Design the piece that carries a vending hatch's sliding shutter on the inside of a 1.5 mm steel panel. All places are from the middle of the hatch opening, which is 161 mm wide and 261 mm high. A seal round the opening reaches 87 mm sideways and 137 mm up and down, and screw heads 5.7 mm across stand at 60 mm left and right, 142 mm up and down. Two guide rails are held at 106 mm left and right, at -115, 155 and 425 mm in height. The drive's bracket is held at 33 mm left and right, 520 mm up. Rubber stops 10 mm across must meet the shutter's lower edge at -150 mm and, when open, its upper edge at 470 mm. The drive pushes with 30 N at most. One side has 119.5 mm of room, the other 129. Yearly need: 200.

Ten M4 fixings have to end in a panel only 1.5 mm thick, which would give two turns of thread. A separate 5 mm plate of S235 gives seven, and it is welded to the panel.

The plate is a laser-cut frame, 236 x 702 mm, which leaves over 1 mm on the tight side. Its window is 190 mm wide and runs from -148 to 465 mm, so the seal and the lower screw heads pass inside it, the heads with 3 mm to spare. The side strips are 23 mm wide, with the guides' threads near their middle.

The stops sit half their width beyond the shutter's edges: one thread at -155 mm in the 18 mm bottom strip, the other at 475 mm, set 60 mm to one side. The top strip is 71 mm high and takes the drive's bracket. Threads are tapped after cutting and masked when the welded panel is powder-coated.

The part in CadQuery (millimetres):

```python
"""Shutter mount, drawn lying: x and y are the places across and up from the middle of the hatch opening, as the buyer sees them; the face at z = 0 lies on the panel."""

import cadquery as cq


def grid(us, vs):
    return [(u, v) for v in vs for u in us]


def both(size):
    return (-size, size)


SHUTTER_LOW = -150
SHUTTER_HIGH = 185
SHUTTER_TRAVEL = 285
MOUNT_W, MOUNT_Z, MOUNT_T, MOUNT_CUT, MOUNT_CUT_Z = 236, (-166, 536), 5, 190, (-148, 465)
GUIDE_Z = 155
GUIDE_X = 106
GUIDE_SCREWS = (-270, 0, 270)
SHUTTER_MOTOR_Z = 490
BRACKET_HOLES = grid(both(33), [30])
SHUTTER_STOPS = [(0, SHUTTER_LOW - 5), (60, SHUTTER_HIGH + SHUTTER_TRAVEL + 5)]


def outline(w, low, high, radius):
    """A plate with round corners."""
    return (
        cq.Workplane("XY", origin=(0, low, -MOUNT_T))
        .box(w, high - low, MOUNT_T, centered=(True, False, False))
        .edges("|Z")
        .fillet(radius)
    )


def around(centre, points):
    return [(centre[0] + u, centre[1] + v) for u, v in points]


GUIDE_SPOTS, BRACKET_SPOTS = grid(both(GUIDE_X), [GUIDE_Z + z for z in GUIDE_SCREWS]), around((0, SHUTTER_MOTOR_Z), BRACKET_HOLES)


def make_shutter_mount():
    return (
        outline(MOUNT_W, *MOUNT_Z, 5)
        .cut(outline(MOUNT_CUT, *MOUNT_CUT_Z, 5))
        .faces(">Z")
        .workplane(origin=(0, 0, 0))
        .pushPoints(GUIDE_SPOTS + BRACKET_SPOTS + SHUTTER_STOPS)
        .hole(4)
    )


result = make_shutter_mount()
```
